- 1,000 a year are needed of this end support for a sloping steel deck on a bench rack. It also gives one gloved hand a hold for carrying the empty rack.
- Datum: bench level at the front, on the part's outer face; x to the rear, z up.
- Deck: 2.5 mm S235 sheet, butting on the inner face. Its top runs from z = 100 at x = 0 to z = 154 at x = 410. Lips 20 mm deep hang at both ends, and the outer bends have a 5 mm radius. The joint must be closed and flush.
- Bench: flat; M6 bolts, tightened from the rack's open front or back.
- Sockets and tools hang under the deck, the nearest on axes 57.5 mm inside the inner face. Tool studs, 23 mm across, reach almost to the bench. The middle socket, near x = 200, ends 77 mm above the bench.
- Load: 245 N down from the tools; 40 N up in the hand.
- Coolant and oil splash.

I use the deck's own material, 2.5 mm S235, so that both edges of the weld heat alike. The blank is laser cut and folded once on a press brake, then powder coated after welding.

The panel follows the deck's top line and both lips, with 5 mm upper corners to match the bends, so one seam closes the whole end. At the bottom a 25 mm foot turns inward. It stays well short of the tool studs, and nothing sticks out on the bench.

Two 7 mm holes for the M6 bolts sit 25 mm from the foot's ends, within a spanner's reach, and 15 mm in from the outer face, which keeps a washer off the bend.

The handhold is a round-ended slot, 160 x 35 mm, halfway along. Its top edge is at 79.5 mm, about level with the end of the middle socket, so fingers pass in beneath it. Some 39 mm of sheet remains above its front end, the narrowest place.

CAD program (CadQuery, mm):

```python
"""Left side. The outer face is y = 0. The outline closes the deck's end, flush with its top and both lips."""

from math import radians, sqrt, tan
import cadquery as cq

DEPTH = 410
FRONT_H = 100
SLOPE = 7.5
SHEET = 2.5
BEND_R = 2.5
FOOT = 25
FOOT_R = 2
SLOT_L, SLOT_W, SLOT_Z = 160, 35, 62
BOLT_HOLE, BOLT_END, BOLT_IN = 7, 25, 15  # for M6 bench bolts, in a spanner's reach from the open front and back
OUTER_R = BEND_R + SHEET
REAR_H = FRONT_H + DEPTH * tan(radians(SLOPE))
BOLTS_X = (BOLT_END, DEPTH - BOLT_END)

panel = (
    cq.Workplane("XZ")
    .polyline([(0, OUTER_R), (DEPTH, OUTER_R), (DEPTH, REAR_H), (0, FRONT_H)])
    .close()
    .extrude(SHEET)
    .edges("|Y and (not <Z)")
    .fillet(OUTER_R)
)
slot = cq.Workplane("XZ").center(DEPTH / 2, SLOT_Z).slot2D(SLOT_L, SLOT_W).extrude(SHEET)
panel = panel.cut(slot)

# Foot, turned inward, with its bolt holes
inner_mid = BEND_R * sqrt(0.5)
outer_mid = OUTER_R * sqrt(0.5)
bend = (
    cq.Workplane("YZ")
    .moveTo(-OUTER_R, SHEET)
    .threePointArc((-OUTER_R + inner_mid, OUTER_R - inner_mid), (-SHEET, OUTER_R))
    .lineTo(0, OUTER_R)
    .threePointArc((-OUTER_R + outer_mid, OUTER_R - outer_mid), (-OUTER_R, 0))
    .close()
    .extrude(DEPTH)
)
foot = (
    cq.Workplane("XY")
    .moveTo(0, -FOOT)
    .rect(DEPTH, FOOT - OUTER_R, centered=False)
    .extrude(SHEET)
    .edges("|Z and <Y")
    .fillet(FOOT_R)
    .faces(">Z")
    .workplane(origin=(0, 0, 0))
    .pushPoints([(x, -BOLT_IN) for x in BOLTS_X])
    .hole(BOLT_HOLE)
)

result = panel.union(bend).union(foot)
```
